- Joins a carriage to its guide inside a slotted beam. Datum: centre of the runner block's top; x along the travel, z up.
- Runner block: 47 wide, 61.4 long, screwed from below with M4 x 16 through an 8.9 flange, on 30 (x) by 38.
- Carriage neck: 25 wide, x -9 to 13, foot at z 13.5; M5 threads, 10 deep, on 12 (x) by 10 about x 2.
- Belt clamps: 25 wide, underside z 7.6, beyond both neck ends; one slides 4 mm.
- Beam: 58.4 clear between its walls above z 7.7; lips at z 15.8.
- Stop buffers, 10 across, at y ±19.5, z 8, must meet this part at x ±36.
- Loads: 175 N along x; a 500 N knock 30 mm off centre both ways.
- 600 a year.

The clamps, the neck and the runner block all meet in one narrow space, so the saddle is a milled 6061-T6 block with pockets, 72 x 54 x 16 mm. At 54 mm it passes the beam's walls with 2.2 mm on each side.

Underneath, two 1.5 mm shoulders stand 47.2 mm apart and line it up on the runner block. On top, a shallow seat 25.1 mm wide does the same for the neck. Along the travel, the screws' clamping holds both joints.

Ahead of and behind the neck, pockets 27 mm wide go down to z 7, which lets the clamps slide. The cheeks left beside them are 13.5 mm wide, and the buffers strike these. The 72 mm length puts them at x ±36, ahead of the runner block's end caps.

The M5 screws come from below in counterbores 5.5 mm deep, and the runner block then covers them. Four M4 holes, tapped 9 mm deep in the thick cheeks, take the runner's screws. Two set-ups do it all.

CAD program (CadQuery, mm):

```python
"""Saddle. Here z is the height over the beam's base: the brief's datum, the runner block's top, lies at z = 54."""

import math
import cadquery as cq

PITCH = {3: 0.5, 4: 0.7, 5: 0.8, 6: 1}
CLEAR = {3: 3.4, 4: 4.5, 5: 5.5, 6: 6.6}
POINT = math.tan(math.radians(20))  # a 140 degree drill's point, over its radius
TAKE_UP = 4  # left to the tensioning anchor, for 1.2 of scatter in the belt's length and 0.9 of stretch at 280 N
SLOT_W = 27
SEAT_Z = 30
RUNNER_H = 24
RUNNER_W = 47
RUNNER_HOLES = (30, 38)
RUNNER_TOP = SEAT_Z + RUNNER_H
NECK_L = 22
NECK_W = 25
NECK_FOOT = 67.5
NECK_X = TAKE_UP / 2  # off the middle, so that both anchors end flush with the plate
NECK_PITCH = (12, 10)
SADDLE_L, SADDLE_W, SADDLE_TOP, SADDLE_LIP = 72, 54, 68.5, 1.5
NECK_PLAY, RUNNER_PLAY, SADDLE_FLOOR, SADDLE_R = 0.1, 0.2, 61, 3
NECK_HEAD, NECK_SINK, SADDLE_TAP = 9, 5.5, (4, 9, 12)


def square(a, b=None):
    """The four corners of a hole pattern."""
    return [(i * a / 2, j * (b or a) / 2) for i, j in ((1, 1), (-1, 1), (-1, -1), (1, -1))]


NECK_HOLES = [(NECK_X + x, y) for x, y in square(*NECK_PITCH)]


def turned(profile):
    """A round body about z, from the corners (diameter, z) of its half section."""
    points = [(d / 2, z) for d, z in profile]
    return cq.Workplane("XZ").polyline(points).close().revolve(360, (0, 0), (0, 1))


def tapped(d, deep, drill_deep):
    """A blind tapped hole down from z = 0."""
    core = d - PITCH[d]
    return turned([(0, 0), (0, -drill_deep - POINT * core / 2), (core, -drill_deep), (core, -deep), (d, -deep), (d, 0)])


def block(length, width, bottom, top):
    """A box centred on the z axis, between two heights."""
    return cq.Workplane("XY", origin=(0, 0, bottom)).box(length, width, top - bottom, centered=(True, True, False))


saddle = block(SADDLE_L, SADDLE_W, RUNNER_TOP - SADDLE_LIP, SADDLE_TOP)
# shoulders that locate the runner block
saddle = saddle.cut(block(SADDLE_L, RUNNER_W + RUNNER_PLAY, RUNNER_TOP - SADDLE_LIP, RUNNER_TOP))
# seat of the carriage's neck
saddle = saddle.cut(block(SADDLE_L, NECK_W + NECK_PLAY, NECK_FOOT, SADDLE_TOP))

# the belt jaws slide in these
pockets = (
    cq.Workplane("XY", origin=(NECK_X, 0, SADDLE_FLOOR))
    .rarray(NECK_L + SADDLE_L, 1, 2, 1)
    .rect(SADDLE_L, SLOT_W)
    .extrude(SADDLE_TOP - SADDLE_FLOOR)
    .edges("|Z")
    .fillet(SADDLE_R)
)
saddle = saddle.cut(pockets)

underside = cq.Workplane(cq.Plane((0, 0, RUNNER_TOP), (1, 0, 0), (0, 0, -1)))
saddle = saddle.copyWorkplane(underside).pushPoints(NECK_HOLES).cboreHole(CLEAR[5], NECK_HEAD, NECK_SINK)

thread = tapped(*SADDLE_TAP).val()
saddle = (
    saddle.copyWorkplane(underside)
    .pushPoints(square(*RUNNER_HOLES))
    .cutEach(lambda loc: thread.moved(loc), True)
)

result = saddle
```
